Each pole of a 75 A circuit breaker needs an element that turns the trip bar when a lasting overload heats the pole. Datum: the fixing collar on the copper strap below; x toward the cable terminal, z up from the strap's top face.

- Strap foot: 10 mm wide, x -4 to 4.5. Its collar is 4.9 mm in diameter and 1.3 mm high.
- A flat braid, 8 mm wide, brings the current in between z 25 and 32.
- An M2.5 x 8 setting screw along x, at z 35.6, faces the trip bar's paddle at x 0 with a gap of 0.3 mm. Tripping takes another 1.1 mm.
- A steel channel, 9.2 mm wide inside, surrounds the element up to z 15.5; its web is at x 7.5. Its sides go on up to z 21.8, but only as far as x 5.4.
- Loss at 75 A: at most 2 W.
- Ambient -25 to 70 °C; faults of 10 kA last milliseconds.
- 600,000 a year.

Passing the load current through the strip itself saves a separate heater. It is clad bimetal strip, 8 x 1.21 mm, formed and tapped in a progressive die. With a low-resistance grade of 0.12 ohm mm²/m, the 26 mm that carry current make 0.12 x 0.026 / 9.7 = 0.32 milliohm, or 1.8 W at 75 A.

The strip is an L. Its foot lies flat on the copper for brazing, with a 5.1 mm hole over the strap's collar. The upright stands at x 5.5 to 6.7, 0.8 mm from the channel's web, and its 8 mm width leaves more than 0.5 mm on each side.

The screw sits near the free end, where the movement is largest. It has to travel 0.3 + 1.1 = 1.4 mm. At an estimated 0.019 mm/K that takes about 74 K, still to be tested.

A drawn collar, 1 mm high, gives the M2.5 screw 2.2 mm of thread, nearly five turns instead of fewer than three.

CAD program (CadQuery, mm):

```python
"""Bimetal. The brief's datum, the collar's axis at the strap's top face, is at x 34, z 6.9 here."""

import cadquery as cq

FLOOR = 5
SHEET_T = 1.21
STRAP_T = 1.9
LOAD_SCREW_X = 34
M3 = 3
CALIBRATION_D = 2.5
CALIBRATION_COLLAR = 1
BIMETAL_X = 39.5
BIMETAL_W = 8
BIMETAL_R = 1.3
FOOT_X = 30
CALIBRATION_Z = 42.5

foot_z = FLOOR + STRAP_T
top_z = CALIBRATION_Z + 4

bimetal = (
    cq.Workplane("XZ")
    .polyline([
        (FOOT_X, foot_z),
        (BIMETAL_X + SHEET_T, foot_z),
        (BIMETAL_X + SHEET_T, top_z),
        (BIMETAL_X, top_z),
        (BIMETAL_X, foot_z + SHEET_T),
        (FOOT_X, foot_z + SHEET_T),
    ])
    .close()
    .extrude(BIMETAL_W / 2, both=True)
)
bimetal = bimetal.edges(
    cq.selectors.NearestToPointSelector((BIMETAL_X, 0, foot_z + SHEET_T))
).fillet(BIMETAL_R)
bimetal = bimetal.edges(
    cq.selectors.NearestToPointSelector((BIMETAL_X + SHEET_T, 0, foot_z))
).fillet(BIMETAL_R + SHEET_T)

# over the strap's collar
bimetal = bimetal.cut(
    cq.Workplane("XY", origin=(LOAD_SCREW_X, 0, FLOOR))
    .circle((M3 + STRAP_T + 0.2) / 2)
    .extrude(4)
)

# collar tapped M2.5
collar = cq.Workplane("YZ", origin=(BIMETAL_X + SHEET_T, 0, CALIBRATION_Z))
bimetal = bimetal.union(
    collar.circle((CALIBRATION_D + SHEET_T) / 2).extrude(CALIBRATION_COLLAR)
).cut(
    collar.circle(CALIBRATION_D / 2).extrude(2, both=True)
)

result = bimetal
```
